We need the case that carries the robot's forearm and its roll drive, J4. Datum is the elbow axis: x forward, y left, z up, in mm.

- Below: a plate with its top at z 104, with 9 mm holes at (−8,10), (−8,54), (−8,97), (36,97), (104,10) and 6 mm dowels at (14,97), (104,−20).
- Forearm axis: along x at y 0, z 250. Bearing 90×130×16 from x 72; its 148 mm cap ends at 105 and has sixteen 4.5 mm holes on 138. Ring gear 122 across, x 56 to 70. Rear seal 55×68×8. The forearm's flange turns from x 106.
- Upright pinion at (48.5,25): needle cup 21 across, z 168 to 182; 96 mm wheel, z 110 to 119.
- Motor pinion 28 across at (83,74), up to z 119. The motor's four M5 bolts, on a 70 mm circle at 45°, end level with the plate's top.
- Behind, on the face at x 0: a harness strap on two M4 screws at y 0, z 296 and 312, and a hose bracket on two M6 screws at z 200, y −22 and −50.

All gears share one oil. Peak loads are 195 N m of roll and 1,030 N m of tilt. Low mass matters. 1,500 a year.

Low mass and 1,500 a year point to a sand casting in A356, hardened to T6 for its threads. The parting lies at x 72, where the body is widest, 186 mm across its flats. From there it tapers both ways, so it draws from the sand.

- The bearing's seat is 130.02 and ends 0.15 mm short of the ring, so that the cap clamps the ring. About 8 mm of wall remains round the cap at the front face.
- The needle cup's bore is reamed to 20.97, as a drawn cup needs a tight seat in light alloy.
- Two 8 mm ways join the wheel's room to the ring gear's, so both share the oil. Two ports and a drain are tapped M10×1.
- The foot takes five M8 bolts 20 mm deep. Under 1,030 N m the three rear ones, 128 mm from the front edge, see 2.7 kN each. When the tilt reverses, the single front one, 126 mm from the rear edge, sees up to 8.2 kN. That is the worst case. The bolts are class 12.9 and tightened to some 25 kN, three times as much.
- Cast pockets beside the pinion take out metal.

The part in CadQuery (millimetres):

```python
"""J4 gear case."""

import math
import cadquery as cq

ELBOW_RISE = 250
DRAFT = 2
LEAD_IN = 0.4
WIDE = 0.02  # middle of H7 on seats over 100, which are too large for the boring head and are circled with a spring pass
NIP = 0.15  # a clamped bearing ring stands so far out of its seat
SLIP = 0.02  # a dowel is pressed into one piece, and slips into the other, which is cut with the stock oversize reamer
MARK_W, MARK_DEEP = 2.4, 2  # zero marks: a notch on each side of a joint, in line when it stands at zero
WAY_D = 8
MOTOR_CIRCLE = 70
CASE_FOOT_Z = 104
ELBOW_FRONT = 120
ELBOW_BOLTS, ELBOW_DOWELS = [(-8, 10), (-8, 54), (-8, 97), (36, 97), (104, 10)], [(14, 97), (104, -20)]
PINION_TEETH = 26
J4_WHEEL_TEETH = 94
J4_SHAFT = (48.5, 25)
CASE_REAR, CASE_PARTING, CASE_FRONT, J4_CAP_D, J4_CAP_CIRCLE = 0, 72, 105, 148, 138
J4_BEARING = (90, 130, 16)
J4_BEARING_X = 72
J4_CAP_COUNT = 16
J4_OIL_WAYS, J4_DRAIN, J4_DRAIN_X = [(34, 14), (34, 36)], (32, 114), -20
NEEDLE = (15, 21, 14)
NEEDLE_SEAT = NEEDLE[1] - 0.03
BRACKET_PITCH = 28
STRAP_PITCH = 16
DRILL_POINT = 140


def polar(r, angle, centre=(0, 0)):
    return centre[0] + r * math.cos(math.radians(angle)), centre[1] + r * math.sin(math.radians(angle))


def oblong(a0, a1, b0, b1, r):
    return cq.Sketch().push([((a0 + a1) / 2, (b0 + b1) / 2)]).rect(a1 - a0, b1 - b0).reset().vertices().fillet(r)


def drafted(outline, start, end, angle=DRAFT):
    """A sketch drawn out along X with draft."""
    return cq.Workplane("YZ", origin=(start, 0, 0)).placeSketch(outline).extrude(end - start, taper=angle)


def drilled(frame, spots, *steps):
    """Holes along the normal of a workplane, in steps of diameter and depth, the last with a drill point."""
    section, top = [(0, 0)], 0
    for d, depth in steps:
        section += [(d / 2, top), (d / 2, depth)]
        top = depth
    section.append((0, top + d / 2 / math.tan(math.radians(DRILL_POINT / 2))))
    tool = cq.Workplane("XZ").polyline(section).close().revolve(360, (0, 0), (0, 1)).val()
    return frame.pushPoints(spots).eachpoint(lambda loc: tool.moved(loc), True)


J4_MOTOR = polar((PINION_TEETH + J4_WHEEL_TEETH) / 2, 55, J4_SHAFT)
J4_SEAT_END = J4_BEARING_X + J4_BEARING[2] - NIP

# casting, drafted to both sides of its parting
half, flat = 93, 0.44 * 93
corners = [(flat, -half), (half, -flat), (half, flat), (flat, half), (-flat, half), (-half, flat), (-half, -flat), (-flat, -half)]
corners = [(a, ELBOW_RISE + b) for a, b in corners]
ring = cq.Sketch().polygon([*corners, corners[0]]).vertices().fillet(half - 72)
neck = (
    cq.Sketch()
    .polygon([(-28, 120), (86, 120), (72, 150), (66, 215), (-66, 215), (-28, 150), (-28, 120)])
    .vertices(">>Y[1]")
    .fillet(20)
)
foot = oblong(-35, 111, CASE_FOOT_Z - 5.5, 136, 8)

part = (
    drafted(ring, CASE_PARTING, CASE_REAR, 9)
    .union(drafted(ring, CASE_PARTING, CASE_FRONT, 18))
    .union(drafted(neck, CASE_PARTING, 4))
    .union(drafted(neck, CASE_PARTING, 92))
    .union(drafted(foot, CASE_PARTING, -22).faces("<X").edges().fillet(3))
    .union(drafted(foot, CASE_PARTING, ELBOW_FRONT).faces(">X").edges().fillet(3))
)

# cut corner of the foot
part = part.cut(
    cq.Workplane("XY", origin=(0, 0, 80))
    .polyline([(ELBOW_FRONT + 10, 83), (ELBOW_FRONT + 10, 128), (80, 128)])
    .close()
    .extrude(70)
)

# pockets beside the pinion
for span in ((-19, 8), (42, 64)):
    part = part.cut(drafted(oblong(*span, 138, 180, 8), -6, 71).faces(">X").edges().fillet(3))

# foot
part = part.cut(cq.Workplane("XY", origin=(0, 0, CASE_FOOT_Z)).rect(400, 400).extrude(-10))

# seats and rooms on the J4 axis, from the rear seal to the bearing cap
cap_r, bearing_r = (J4_CAP_D + WIDE) / 2, (J4_BEARING[1] + WIDE) / 2
part = part.cut(
    cq.Workplane("XY", origin=(0, 0, ELBOW_RISE))
    .polyline([
        (CASE_REAR, 0),
        (CASE_REAR, 34 + LEAD_IN),
        (CASE_REAR + LEAD_IN, 34),  # rear seal
        (CASE_REAR + 10, 34),
        (CASE_REAR + 10, 29),  # spindle
        (31, 29),
        (31, 62),  # room for the ring gear
        (J4_BEARING_X, 62),
        (J4_BEARING_X, bearing_r),  # J4 bearing
        (J4_SEAT_END - LEAD_IN, bearing_r),
        (J4_SEAT_END, bearing_r + LEAD_IN),
        (J4_SEAT_END, cap_r),  # bearing cap
        (CASE_FRONT - LEAD_IN, cap_r),
        (CASE_FRONT, cap_r + LEAD_IN),
        (CASE_FRONT, 0),
    ])
    .close()
    .revolve(360, (0, 0), (1, 0))
)

# room for the wheel, room for the motor pinion, relief for the motor's bolts
part = part.cut(cq.Workplane("XY", origin=(*J4_SHAFT, CASE_FOOT_Z)).circle(50).extrude(20))
part = part.cut(cq.Workplane("XY", origin=(*J4_MOTOR, CASE_FOOT_Z)).circle(17).extrude(18))
part = part.cut(
    cq.Workplane("XY", origin=(*J4_MOTOR, CASE_FOOT_Z)).polarArray(MOTOR_CIRCLE / 2, 45, 360, 4).circle(4.5).extrude(2)
)

# pinion, needle bearing and oil ways
room_top = cq.Workplane("XY", origin=(0, 0, 124))
part = part.cut(drilled(room_top, [J4_SHAFT], (18, 90.5)))
part = part.cut(drilled(room_top, [J4_SHAFT], (NEEDLE_SEAT, 58), (20.8, 59.5)))
part = part.cut(drilled(room_top, J4_OIL_WAYS, (WAY_D, 80.5)))

# elbow bolts and dowels
under = cq.Workplane("XY", origin=(0, 0, CASE_FOOT_Z))
part = part.cut(drilled(under, ELBOW_BOLTS, (8, 20), (6.8, 22.5)))
part = part.cut(drilled(under, ELBOW_DOWELS, (6 + SLIP, 8), (5.8, 9.5)))

# zero mark
part = part.cut(
    cq.Workplane("YZ", origin=(CASE_FRONT, 0, ELBOW_RISE + 79)).rect(MARK_W, 14).extrude(-MARK_DEEP)
)

# bearing cap screws
cap_screws = [polar(J4_CAP_CIRCLE / 2, 360 * k / J4_CAP_COUNT) for k in range(J4_CAP_COUNT)]
part = part.cut(
    drilled(cq.Workplane("ZY", origin=(J4_SEAT_END, 0, ELBOW_RISE)), cap_screws, (4, 14), (3.3, 15.4))
)

# harness strap and union bracket
rear = cq.Workplane("YZ", origin=(CASE_REAR, 0, 0))
strap_screws = [(0, ELBOW_RISE + 46), (0, ELBOW_RISE + 46 + STRAP_PITCH)]
bracket_screws = [(-36 + s * BRACKET_PITCH / 2, ELBOW_RISE - 50) for s in (1, -1)]
part = part.cut(drilled(rear, strap_screws, (4, 10), (3.3, 11.4)))
part = part.cut(drilled(rear, bracket_screws, (6, 12), (5, 14)))

# oil drain and its plug seat
part = part.cut(cq.Workplane("YZ", origin=(J4_DRAIN_X, 0, 0)).pushPoints([J4_DRAIN]).circle(8).extrude(-3))
part = part.cut(drilled(cq.Workplane("YZ", origin=(J4_DRAIN_X, 0, 0)), [J4_DRAIN], (10, 23), (9, 24.6)))

# oil ports and their plug seats
ports = [(42, ELBOW_RISE - 18), (42, ELBOW_RISE + 18)]
part = part.cut(cq.Workplane("XZ", origin=(0, 84, 0)).pushPoints(ports).circle(10).extrude(-8))
part = part.cut(drilled(cq.Workplane("XZ", origin=(0, 84, 0)), ports, (10, 29), (9, 30.6)))

result = part
```
